- Cross wall of a small four-wheeled robot's frame. It carries two sprung wheel corners and ties floor to deck.
- Datum: robot's centre, x across, y lengthwise, z from the ground. The wall's outer face lies at y = 96.
- Floor: 2 mm steel, underside z = 112, 320 wide up to y = 92.8, then a flat neck 126 wide. From y = 96 on, the neck's sides turn up into side walls, outer faces at x = ±67, as high as z = 218.
- Each corner bracket: four M6 screws from outside, at x = ±98 and ±132, z = 124 and 150.
- Inside, an upright 2 mm steel plate on each side, from x = ±140 to ±142 and z = 114 to 212, runs lengthwise and is welded to the floor and to both cross walls.
- Deck underside z = 220; two M5 rail screws come down at x = ±115, y = 109.
- Motor leads, 7 mm thick, cross at x = ±160, z = 170, and are fitted with their plugs on.
- Battery, drive and control leads cross between x = ±53, from z = 168 up, and are laid in from above.
- A screwdriver passes lengthwise at x = ±48, z = 169 and 210.5.
- Outer covers leave x = ±160 at z = 220 and ±180.8 at z = 176. Their top edges, 1.5 mm thick, turn in under the deck as far as x = ±138.
- Load: 300 N up at a wheel, 130 mm outboard of its screws and 130 mm beyond the face.
- 200 a year.

The wheel load reaches each screw group as two moments of 300 N x 0.13 m = 39 N m. The one that pulls the bracket off the wall makes 1.5 kN over the 26 mm between screw rows, or 750 N a screw. I take 3 mm S355, laser-cut and folded, with holes for M6 clinch nuts, so that nobody has to hold a nut inside.

Two flanges fold outward under the deck, from x = 68 to 136. They take the rail screws, so deck, rails and wall are pulled together there.

The foot has a notch 126.4 mm wide that drops over the floor's neck with 0.2 mm of play a side. That places the wall across and in height. Its outer face butts against the ends of the floor's side walls, which place it lengthwise and upright, so it is welded without a jig.

A gap 110 mm wide, open at the top from z = 160, lets the screwdriver and the battery, drive and control leads through. Each 14 mm grommet hole has an 8 mm slot to the plate's edge, so a lead is laid in from the side and its plug never has to pass the hole.

The model, in CadQuery:

```python
"""Bulkhead."""

import math
import cadquery as cq

BELLY_Z = 112
DECK_Z = 220
SIDES = (1, -1)
LEAD_D = 7
FRAME_T = 2
BAY_X = 67
TRAY_X = 160
BULKHEAD_Y = 96
TAB_W = 24
FIT = 0.2  # play a side where the bulkhead drops over the floor's neck; it butts against the ends of the floor's side walls
BULKHEAD_T, BULKHEAD_GAP, BULKHEAD_SILL, FLANGE_X = 3, 110, 160, 136  # battery, drive and control leads are laid into the gap from above
BRACKET_X = 115
BRACKET_HOLES = [(dx, z) for dx in (-17, 17) for z in (124, 150)]  # a straight driver reaches them from the robot's end
LEAD_X, LEAD_Z = 160, 170  # where a motor lead passes the bulkhead
RAIL_X = 115
RAIL_SCREW_Y = BULKHEAD_Y + 13
CLINCH = {3: (4.2, 6.3, 1.5), 4: (5.4, 7.9, 2), 5: (6.4, 8.7, 2), 6: (8.7, 11, 4)}  # shank, body and height of clinch nuts
GROMMET_HOLE = 14
FLOOR_Z = BELLY_Z + FRAME_T
CORNER = 2


def paired(half):
    """A symmetric outline from its half on the +x side."""
    return half + [(-x, z) for x, z in reversed(half)]


face = BULKHEAD_Y - BULKHEAD_T
bend = 2 * BULKHEAD_T  # outer radius; the inner one is the sheet's thickness
bend_y, bend_z = face + bend, DECK_Z - bend
knee, notch = 176, BAY_X - 2 * FRAME_T + FIT
knee_x, deck_x = 180, 158  # just inside the shell
top_x = deck_x + (knee_x - deck_x) * bend / (DECK_Z - knee)  # the web ends where the bends begin
half = [(notch, FLOOR_Z), (notch, BELLY_Z), (TRAY_X - 1, BELLY_Z), (knee_x, knee), (top_x, bend_z)]

web = (
    cq.Workplane("XZ", origin=(0, face, 0))
    .polyline(paired(half))
    .close()
    .extrude(-BULKHEAD_T)
    .edges("|Y")
    .filter(lambda e: abs(e.Center().x) > 150 and e.Center().z < 200)
    .fillet(CORNER)
)

# flange with its bend
c = math.sqrt(0.5)
flange = (
    cq.Workplane("YZ", origin=(BAY_X + 1, 0, 0))
    .moveTo(face, bend_z)
    .threePointArc((bend_y - bend * c, bend_z + bend * c), (bend_y, DECK_Z))
    .lineTo(BULKHEAD_Y + TAB_W, DECK_Z)
    .lineTo(BULKHEAD_Y + TAB_W, DECK_Z - BULKHEAD_T)
    .lineTo(bend_y, DECK_Z - BULKHEAD_T)
    .threePointArc((bend_y - BULKHEAD_T * c, bend_z + BULKHEAD_T * c), (BULKHEAD_Y, bend_z))
    .close()
    .extrude(FLANGE_X - BAY_X - 1)
    .edges("|Z and >Y")
    .fillet(CORNER)
)

window = (
    cq.Workplane("XY")
    .box(BULKHEAD_GAP, 12, 2 * (DECK_Z - BULKHEAD_SILL))
    .edges("|Y")
    .fillet(12)
    .translate((0, face, DECK_Z))
)

bulkhead = web.union(flange).union(flange.mirror("YZ")).cut(window)
bulkhead = (
    bulkhead.copyWorkplane(cq.Workplane("XZ"))
    .pushPoints([(s * BRACKET_X + dx, z) for s in SIDES for dx, z in BRACKET_HOLES])
    .circle(CLINCH[6][0] / 2)
    .cutThruAll()
    .copyWorkplane(cq.Workplane("XZ"))
    .pushPoints([(s * LEAD_X, LEAD_Z) for s in SIDES])
    .circle(GROMMET_HOLE / 2)
    .cutThruAll()
    .copyWorkplane(cq.Workplane("XZ"))
    .pushPoints([(s * (LEAD_X + 15), LEAD_Z) for s in SIDES])
    .rect(30, LEAD_D + 1)
    .cutThruAll()  # the lead is laid in from the side, with its plug on
    .copyWorkplane(cq.Workplane("XY"))
    .pushPoints([(s * RAIL_X, RAIL_SCREW_Y) for s in SIDES])
    .circle(CLINCH[5][0] / 2)
    .cutThruAll()
)

result = bulkhead
```
